- Sits in the end of a drone's carbon arm tube, bore 28 mm, and keeps five joined bullet connectors apart and quiet. It must pull out with them for service.
- Connectors: insulated sleeves 5 mm across; each half is 8 mm long, so a joined pair is 16 mm.
- Datum: the tube's axis. Three motor connectors sit 7.5 mm to one side, at heights -6.4, 0 and 6.4 mm. Two supply connectors sit 1 mm to the other side, at heights ±3.2 mm.
- Three leads of 2.8 mm pass by 10 mm to that other side, at heights -6.4, 0 and 6.4 mm. A signal lead of 1.6 mm passes 11 mm above the axis. None of these four can be threaded through a closed hole.
- Vibration at 70 to 110 Hz, 34 A in the leads.
- 1,200 a year.

The holder has to grip without fasteners and let go by hand, so it is a soft plug. Silicone stands the warmth of the leads and keeps the connectors off the carbon tube, and a simple pressed mould with standing pins makes all the holes at once.

The disc is 28.2 mm across, 0.2 mm over the tube's bore, so it stays put by its own squeeze. The five holes are 4.8 mm, 0.2 mm under the sleeves. At 10 mm long and centred on the joints, the holder grips 5 mm of each half and helps to keep the pairs together. The remaining 3 mm at each end can be held with the fingers.

Leads that only pass lie in notches open to the rim, 2.8 and 1.6 mm wide, and are pressed in from the side. Toward the tube these leads have only their own insulation. The thinnest webs, between neighbouring connectors in each row, are 1.6 mm. Every hole and notch runs straight through, so the part leaves the mould along one line.

The part in CadQuery (millimetres):

```python
"""Bullet holder. Grips both halves of each bullet; the leads that pass it lie in notches.

The tube's axis is z, with the holder's middle at z = 0. Names in Y are places to the side and lie along x, the motor connectors at plus; names in Z are heights and lie along y.
"""

import cadquery as cq

TUBE_BORE = 28
PHASE_D = 2.8
SIGNAL_D = 1.6
BULLET_D = 5
HOLDER_L, HOLDER_GRIP, HOLDER_PITCH = 10, 0.2, 6.4
HOLDER_D = TUBE_BORE + HOLDER_GRIP
PHASE_BULLET_Y, SUPPLY_BULLET_Y, RETURN_Y, SIGNAL_Z = 7.5, -1, -10, 11
PHASE_SEATS, RETURN_SEATS = [[(y, k * HOLDER_PITCH) for k in (-1, 0, 1)] for y in (PHASE_BULLET_Y, RETURN_Y)]
SUPPLY_SEATS = [(SUPPLY_BULLET_Y, s * HOLDER_PITCH / 2) for s in (1, -1)]

holder = (
    cq.Workplane("XY")
    .circle(HOLDER_D / 2)
    .pushPoints(PHASE_SEATS + SUPPLY_SEATS)
    .circle((BULLET_D - HOLDER_GRIP) / 2)
    .extrude(HOLDER_L / 2, both=True)
)
return_notches = (
    cq.Workplane("XY")
    .pushPoints([(y - HOLDER_PITCH, z) for y, z in RETURN_SEATS])
    .slot2D(2 * HOLDER_PITCH + PHASE_D, PHASE_D)
    .extrude(HOLDER_L / 2, both=True)
)
signal_notch = (
    cq.Workplane("XY")
    .center(0, SIGNAL_Z + HOLDER_PITCH)
    .slot2D(2 * HOLDER_PITCH + SIGNAL_D, SIGNAL_D, 90)
    .extrude(HOLDER_L / 2, both=True)
)

result = holder.cut(return_notches).cut(signal_notch)
```
